- Program drum of a toy: it carries loose pegs that press four levers in turn. A child sets the pegs by hand.
- Datum: the axis and the middle of the width.
- Pegs: ABS, 14 long, 8 wide, 2.4 thick, with a groove 1.2 wide and 0.6 deep across one face, 3.3 from the root. Tips at radius 37.6. They go in from the side and stay wherever they are pushed.
- Eight rows, evenly spaced; four pegs side by side in each, at 8.4 pitch.
- Levers: their ends rest 30 from the axis and must clear the bare drum.
- Drive, right: a hexagon, its shoulder at 17.1 and its end at 6.6. It is 5.3 across flats at the shoulder and narrows by 0.6° a side, to 5.08 at the end. The fit must be free of play, but pushed on by hand.
- Left: a fixed 4.4 spindle, from a shoulder at −17.1 to −10.5.
- Torque up to 75 N mm, 18 rpm.
- 100,000 a year.

Pegs that stay anywhere along a row call for full-width slots with friction, not holes. Each slot lies between two rails whose outer corners reach radius 28.6, which clears the levers by 1.4 mm. A small rib in the slot enters the peg's groove and keeps it from flying out.

The drum is ABS, 33.6 mm wide, and drawn along its axis from a 1.5 mm web in the middle. Draft therefore widens the slots toward both ends. Two beads with straight crests run along each slot at a constant gap of 2.31 mm. They pinch the 2.4 mm peg everywhere by springing the rails apart by the same 0.09 mm. At the outer tracks the pinch is about half as hard as at the inner ones, because the rails are thinner there and stand higher above the rim.

A jammed peg with 2 N at its tip puts about 6.5 N on a rail, and adds about 4 MPa of bending at the inner tracks and 6 MPa at the outer ones. The pinch itself bends the rails more, and for as long as a peg sits there: 0.045 mm a rail makes up to about 35 MPa at the inner tracks, less as far as the rim gives. ABS creeps under such a load, so it is still to be tested whether pegs hold after weeks in their slots.

The hexagonal socket is 0.15 mm loose, with three crush ribs only in its last 3 mm. The child feels resistance just at the end of the push, and the play is gone. The left end runs on the spindle in a 4.7 mm bore.

CAD program (FreeCAD, mm):

```python
"""Drum."""

from math import cos, pi, radians, sin, sqrt, tan
import FreeCAD as App
import Part
from FreeCAD import Vector

WALL = 1.5
DRAFT = 1
FINE_DRAFT = 0.6  # ribs and bores
PLAY = 0.15  # between mouldings that nest
LEAD_IN = 0.4
CRUSH, CRUSH_W = 0.09, 0.55  # interference across crush ribs, and their width
CUP_D = 7.2
SLOTS, TRACK = 8, 8.4
DRUM_W = 4 * TRACK
DRUM_R, DRUM_WALL, TRACK_STEP, DRUM_SEAM, RAIL_R, RAIL_TIP = 25.8, 1.9, 0.35, 0.2, 28.5, 1.4
SLOT_R, CHANNEL_W, FLANGE_R, HUB_D = 23.6, 5.9, 20, 9
SPOKE_ROOT, SPOKE_END = 8, 12
HEX_AF, HEX_L, SPINDLE_D, END_PLAY = 5.3, 10.5, 4.4, 0.3
HEX_RIB_L = 3  # the crush ribs stand only at the socket's floor, so that a child can push the drum home
PEG_T = 2.4
CRUSH_R = 27.9  # the bead on each rail that pinches the pegs
KEY_AT, KEY_W, KEY_H = 3.3, 1, 0.5  # the slot's rib and the peg's groove
HUB_SHOULDER = DRUM_W / 2 + END_PLAY


def outline(points):
    """A face inside these points."""
    points = list(points)
    return Part.Face(Part.makePolygon(points + points[:1]))


def rectangle(xs, ys):
    (x0, x1), (y0, y1) = sorted(xs), sorted(ys)
    return [(x0, y0), (x1, y0), (x1, y1), (x0, y1)]


def about(middle, width):
    return middle - width / 2, middle + width / 2


def hexagon(across_flats):
    radius = across_flats / 2 / cos(pi / 6)
    return [(radius * cos(i * pi / 3), radius * sin(i * pi / 3)) for i in range(6)]


def tapered(points, start, end, angle):
    """A counterclockwise outline drawn along z: true to size at start, leaning in toward end."""
    inset = abs(end - start) * tan(radians(angle))
    up = Vector(0, 0, 1)
    first = [Vector(x, y, start) for x, y in points]
    last = []
    for before, here, after in zip(first[-1:] + first[:-1], first, first[1:] + first[:1]):
        a = up.cross((here - before).normalize())
        b = up.cross((after - here).normalize())
        last.append(here + (a + b) * (inset / (1 + a.dot(b))) + Vector(0, 0, end - start))
    sides = list(zip(first, first[1:] + first[:1], last[1:] + last[:1], last))
    return Part.makeSolid(Part.makeShell([outline(corners) for corners in [first, last] + sides]))


def turned(*profile):
    """A profile of (radius, z) revolved about the z axis."""
    return outline(Vector(r, 0, z) for r, z in profile).revolve(Vector(0, 0, 0), Vector(0, 0, 1), 360)


def polar(shape, count, start_angle=0):
    """Copies of the shape, evenly spaced about the z axis."""
    return [shape.rotated(Vector(0, 0, 0), Vector(0, 0, 1), start_angle + i * 360 / count) for i in range(count)]


half, lean, fine = DRUM_W / 2, tan(radians(DRAFT)), tan(radians(FINE_DRAFT))
inner, step = DRUM_R - DRUM_WALL, DRUM_R - TRACK * lean
side, slot = CHANNEL_W / 2, PEG_T / 2 + 0.05
channel = [(SLOT_R - DRUM_WALL, -side), (DRUM_R + 0.5, -side), (RAIL_R, -slot - RAIL_TIP), (RAIL_R, slot + RAIL_TIP),
           (DRUM_R + 0.5, side), (SLOT_R - DRUM_WALL, side)]
key = about(SLOT_R + KEY_AT, KEY_W)
groove = [(SLOT_R, -slot), (key[0], -slot), (key[0], KEY_H - slot), (key[1], KEY_H - slot), (key[1], -slot), (RAIL_R + 1, -slot),
          (RAIL_R + 1, slot), (SLOT_R, slot)]

near, far = SPOKE_ROOT / 2, SPOKE_END / 2
reach = sqrt(FLANGE_R**2 - far**2)
a, b = Vector(near + 1.2, near, -WALL), Vector(reach, far, -WALL)
c, d = Vector(far, reach, -WALL), Vector(near, near + 1.2, -WALL)
bow = Vector(FLANGE_R * sqrt(0.5), FLANGE_R * sqrt(0.5), -WALL)
window = Part.Face(Part.Wire([
    Part.LineSegment(a, b).toShape(),
    Part.Arc(b, bow, c).toShape(),
    Part.LineSegment(c, d).toShape(),
    Part.LineSegment(d, a).toShape(),
])).extrude(Vector(0, 0, 2 * WALL))
window = window.makeFillet(1.5, [e for e in window.Edges if e.BoundBox.ZLength > WALL and e.CenterOfMass.Length > FLANGE_R / 2])
window = window.makeFillet(0.5, [e for e in window.Edges if e.BoundBox.ZLength > WALL and e.CenterOfMass.Length < FLANGE_R / 2])

# Two beads with drafted flanks and a straight crest run the slot's length, and spring the rails apart on a peg
reach_z = half - LEAD_IN
near_r, far_r = about(CRUSH_R, CRUSH_W)
ridge = ((near_r, 0), (far_r, 0), (far_r - reach_z * fine, reach_z), (near_r + reach_z * fine, reach_z))
crush = []
for way in (-1, 1):
    y = way * ((PEG_T - CRUSH) / 2 + 0.2)
    crush.append(outline(Vector(x, y - 0.2, z) for x, z in ridge).extrude(Vector(0, 0.4, 0)))

# One half: the rim with its middle seam and its track step, the web, the hub, four ribs and eight channels
drum = turned((0, 0), (DRUM_R + DRUM_SEAM, 0), (DRUM_R, DRUM_SEAM), (step, TRACK), (step - TRACK_STEP, TRACK),
              (step - TRACK_STEP - TRACK * lean, half), (inner + half * fine, half), (inner, WALL / 2), (HUB_D / 2, WALL / 2),
              (HUB_D / 2 - half * lean, half), (0, half))
rib = tapered(rectangle((HUB_D / 2 - 1, SLOT_R - 0.6), about(0, WALL)), 0, half - 0.5, FINE_DRAFT)
drum = drum.multiFuse(polar(rib, 4))
drum = drum.multiFuse(polar(tapered(channel, 0, half, FINE_DRAFT), SLOTS))
for tool in polar(tapered(groove, 0, half, -FINE_DRAFT), SLOTS):
    drum = drum.cut(tool)
drum = drum.multiFuse([bead for ridge_side in crush for bead in polar(ridge_side, SLOTS)]).removeSplitter()

drum = drum.fuse(drum.mirror(Vector(0, 0, 0), Vector(0, 0, 1))).removeSplitter()
for tool in polar(window, 4):
    drum = drum.cut(tool)

# The room for a hand's push fit: loose all round, but for three crush ribs that reach in as far as tight
bottom = HUB_SHOULDER - HEX_L - 0.5
loose, tight = [tapered(hexagon(HEX_AF + fit), half, bottom, FINE_DRAFT) for fit in (PLAY, -CRUSH)]
crush_rib = Part.makeBox(CUP_D, CRUSH_W, HEX_RIB_L + 1, Vector(0, -CRUSH_W / 2, bottom - 1))
socket = loose
for tool in polar(crush_rib, 3, start_angle=30):
    socket = socket.cut(tool)
socket = socket.fuse(tight).removeSplitter()
drum = drum.cut(socket)
drum = drum.cut(tapered(hexagon(HEX_AF + 2 * LEAD_IN), half, half - 2 * LEAD_IN, 45))

# The spindle's bore narrows toward the socket, and its mouth has a lead-in
bore_r = (SPINDLE_D + 0.3) / 2
drum = drum.cut(turned((0, -half), (bore_r + LEAD_IN, -half), (bore_r - LEAD_IN * fine, -half + LEAD_IN),
                       (bore_r - (bottom + half) * fine, bottom), (0, bottom)))

result = drum.removeSplitter()
Part.show(result)
```
